- Job: the upright guide of a probe lift. A slider 31 mm long travels 155 mm along it and must not turn.
- Its foot is pressed 19.5 mm into a moving block, and its head 10 mm into a cap. Between block and cap 188.5 mm stay free. Block, cap and slider will be cut to whatever section you choose.
- Each joint has a 2.5 mm cross pin: front to rear, 10.5 mm below the block's top; left to right, 5 mm above the cap's underside.
- The slider is 14 mm wide. It holds the probe 14 mm in front of the mast's axis, and a cable in a 2 mm bore 8.5 mm behind it.
- Worst load: the probe jams while the cable pulls with 7 N.
- Acid vapour and dry running.
- One per instrument, 1,000 a year.

A round bar would let the probe swing, so the section has to be flat-sided. I take solid bar, 10 wide and 8 deep, with 2.5 mm corner radii that a broached slider can follow. It leaves the slider 2 mm of wall at each side and 3.5 before the cable's bore.

A jammed probe makes a couple of 7 x 22.5 = 158 N mm. On a section modulus of about 91 mm³ that is under 2 MPa, so stiffness and strength are ample and a tube would save nothing worth its cost.

The length is 19.5 + 188.5 + 10 = 218 mm. Aluminium bar can be ordered drawn to this section, so it is only sawn, chamfered and cross-drilled at 9 and 213 mm from the foot. Sharp ends would shave the sockets they are pressed into, so both are chamfered by 0.5 mm all round. Hard anodising, done after the drilling, gives a dry, wear-resistant face. It only slows the acid, since the oxide dissolves below about pH 4: the coat must be sealed, and droplets that settle on it wiped off with water.

CAD program (CadQuery, mm):

```python
"""Mast, standing on its foot at z = 0, with its front toward -y.

LUG_TOP and LUG_PIN_Z are heights on the block, from a zero 6 mm below the foot."""

import cadquery as cq

PIN_D = 2.5
MAST_W = 10
MAST_D = 8
MAST_R = 2.5
MAST_L = 218
MAST_SEAT = 19.5
MAST_CHAMFER = 0.5  # at both ends, so that they don't shave their sockets
LUG_TOP = 25.5
LUG_PIN_Z, CAP_PIN_Z = 15, 5  # cross pins at both ends of the mast
CAP_SEAT = 10

mast = (
    cq.Workplane("XY")
    .box(MAST_W, MAST_D, MAST_L, centered=(True, True, False))
    .edges("|Z")
    .fillet(MAST_R)
    .faces("|Z")
    .edges()
    .chamfer(MAST_CHAMFER)
)

lug_pin = (
    cq.Workplane("XZ", origin=(0, 0, LUG_PIN_Z - LUG_TOP + MAST_SEAT))
    .circle(PIN_D / 2)
    .extrude(MAST_D, both=True)
)
cap_pin = (
    cq.Workplane("YZ", origin=(0, 0, MAST_L - CAP_SEAT + CAP_PIN_Z))
    .circle(PIN_D / 2)
    .extrude(MAST_W, both=True)
)

result = mast.cut(lug_pin).cut(cap_pin)
```
